Battery packs on a cargo multicopter are lifted out by hand, and each pack has one of these at either end of its lid. A pack weighs 8.5 kg, and people will sometimes pull it up by one end alone, so count on 83 N. The lid is 1 mm sheet; M4 screws come up through it from inside, 104 mm apart, and must stay tight through many changes. Four fingers have to fit underneath. The aircraft's highest point is 37 mm above the lid and must not rise. It is used outdoors, and we need 400 a year.

The pull decides how this is made. Printed upright, the layers would be pulled apart; printed flat, the load runs along them. So it is a flat shape, 9 mm thick, printed solid in PETG.

It is 120 mm long and 33 mm high, which stays 4 mm under the height limit. The opening is 94 mm wide at the bottom, 104 mm at the top and 21 mm high. That takes four fingers, though thick gloves will be tight.

The grip is a bar 8 mm deep. With 83 N in the middle of 104 mm, taken as simply supported, the stress is 83 x 104 / 4 / 96 = 22 MPa, about half of what PETG bears.

Threads cut in plastic would wear, so each foot has a 5 mm hole, 9 mm deep, for a heat-set M4 insert. A 4 mm bar along the bottom ties the two feet together and lies flat on the thin lid.

The part in FreeCAD (millimetres):

```python
"""Handle, drawn lying on its side: y = 0 is the lid's top face and y points up."""

import math

import FreeCAD as App
import Part
from FreeCAD import Vector

HANDLE_L = 120
HANDLE_H = 33
HANDLE_T = 9
HANDLE_SCREW = 52


def polygon(points):
    """A polygon with rounded corners; a third number on a point is that corner's own radius."""
    corners = [Vector(p[0], p[1], 0) for p in points]
    rounded = []
    for i, p in enumerate(points):
        corner = corners[i]
        if len(p) > 2:
            r = p[2]
            back = (corners[i - 1] - corner).normalize()
            ahead = (corners[(i + 1) % len(corners)] - corner).normalize()
            half = back.getAngle(ahead) / 2
            start = corner + back * (r / math.tan(half))
            middle = corner + (back + ahead).normalize() * (r / math.sin(half) - r)
            end = corner + ahead * (r / math.tan(half))
            rounded.append((start, middle, end))
        else:
            rounded.append((corner,))
    edges = []
    for i, corner in enumerate(rounded):
        edges.append(Part.LineSegment(rounded[i - 1][-1], corner[0]).toShape())
        if len(corner) > 1:
            edges.append(Part.Arc(*corner).toShape())
    return Part.Face(Part.Wire(edges))


def both_sides(points):
    """A half outline and its mirror image about the y axis."""
    return [*points, *((-p[0], *p[1:]) for p in reversed(points))]


outline = polygon(both_sides([(HANDLE_L / 2, 0), (HANDLE_L / 2, HANDLE_H, 9)]))
opening = polygon(both_sides([(HANDLE_L / 2 - 13, 4, 2), (HANDLE_L / 2 - 8, HANDLE_H - 8, 4)]))
handle = outline.extrude(Vector(0, 0, HANDLE_T)).cut(opening.extrude(Vector(0, 0, HANDLE_T)))
handle.translate(Vector(0, 0, -HANDLE_T / 2))
for x in (-HANDLE_SCREW, HANDLE_SCREW):
    handle = handle.cut(Part.makeCylinder(5 / 2, 9, Vector(x, 0, 0), Vector(0, 1, 0)))  # M4 heat-set inserts

result = handle
Part.show(result)
```
